Each wheel of a small toy car turns on its own stub axle. With four wheels to a car, 400,000 axles are needed a year, at the lowest cost.

Datum: the seat on the plastic boss; distances run outwards along the axis.

- The boss has a hole 2.46 mm in diameter and 5.5 mm deep. The axle goes in once and must never work loose or turn.
- The wheel's hub is 7.5 mm long, with a bore of 3.7 mm and an outside of 6.2 mm. It needs 0.4 mm of end play and must spin freely.
- The tyre's outer face is 9 mm from the seat, and its middle 5 mm. The axle may stand at most 0.5 mm out of the tyre.
- Load: 6 N at the tyre's middle, plus knocks.
- Children touch the outer end. Damp hands must not rust it.

Pressing depth must not decide whether the wheel spins, so the pin has a shoulder. It seats on the boss, and the 3.5 mm journal is 7.9 mm long: the hub's 7.5 plus 0.4 of play. In the 3.7 mm bore the wheel runs loose.

The shank is 2.5 mm in diameter and 5.5 mm long. Plain, it would be only 0.04 mm tight in the 2.46 mm hole, and could turn or work loose. So it has a straight knurl, 4.5 mm long, whose 16 crests bite into the plastic: they stand 0.05 mm proud of the shank, 2.6 mm across, and are 0.14 mm tight. Bending there is small: 6 × 5 / 1.53 = 20 MPa.

A 6 mm head keeps the wheel on. It is domed and ends 9.3 mm from the seat, 0.3 outside the tyre.

At 400,000 a year I have it cold headed from wire, which forms head, journal and shank without cutting chips; the knurl is then rolled. The wire is stainless cold-heading steel 1.4567, left unplated, which damp hands don't rust. C10C wire is cheaper, but would need nickel plating against rust. That plating is wrong for a head that children touch: nickel can set off skin allergy, and EU toy rules allow it in stainless steel but not as a plating within reach.

CAD program (FreeCAD, mm):

```python
"""Axle pin, of stainless cold-heading steel 1.4567, unplated."""

import FreeCAD as App
import Part
from FreeCAD import Vector
import math

LEAD_IN = 0.3
RIVET = 2.5
JOURNAL = 3.5
RIVET_HEAD, RIVET_CROWN, RIVET_EDGE, RIVET_SHANK = 6, 1.4, 0.7, 5.5
KNURL, KNURL_LENGTH, CRESTS = RIVET + 0.1, 4.5, 16  # the crests stand 0.05 proud of the shank, and bite into the boss
HUB_LENGTH = 6.7
AXLE_PLAY = 0.2
HUB_PROUD = 0.8  # the hub stands out past the rim of the tyre, so that the rim cannot rub
journal = HUB_PROUD + HUB_LENGTH + 2 * AXLE_PLAY

r, rim, tip = RIVET / 2, RIVET_HEAD / 2, -RIVET_SHANK
top = journal + RIVET_CROWN
shank = [(0, tip), (r - LEAD_IN, tip), (r, tip + LEAD_IN), (r, 0), (JOURNAL / 2, 0), (JOURNAL / 2, journal)]
points = [(0, top), *shank, (rim, journal), (rim, journal + RIVET_EDGE)]
outline = Part.makePolygon([Vector(x, 0, z) for x, z in points])

# the crown is a dome, level at the axis
rise = RIVET_CROWN - RIVET_EDGE
dome = (rim**2 + rise**2) / (2 * rise)
middle = Vector(rim / 2, 0, top - dome + math.sqrt(dome**2 - (rim / 2) ** 2))
crown = Part.Arc(Vector(rim, 0, journal + RIVET_EDGE), middle, Vector(0, 0, top)).toShape()

profile = Part.Face(Part.Wire(outline.Edges + [crown]))
pin = profile.revolve(Vector(0, 0, 0), Vector(0, 0, 1), 360)

side = KNURL / 2**0.5
bar = Part.makeBox(side, side, KNURL_LENGTH, Vector(-side / 2, -side / 2, (tip - KNURL_LENGTH) / 2))
bars = []
for k in range(CRESTS // 4):  # the corners of each square bar are four crests
    bars.append(bar.rotated(Vector(0, 0, 0), Vector(0, 0, 1), 360 / CRESTS * (k + 0.5)))

result = pin.multiFuse(bars).removeSplitter()
Part.show(result)
```
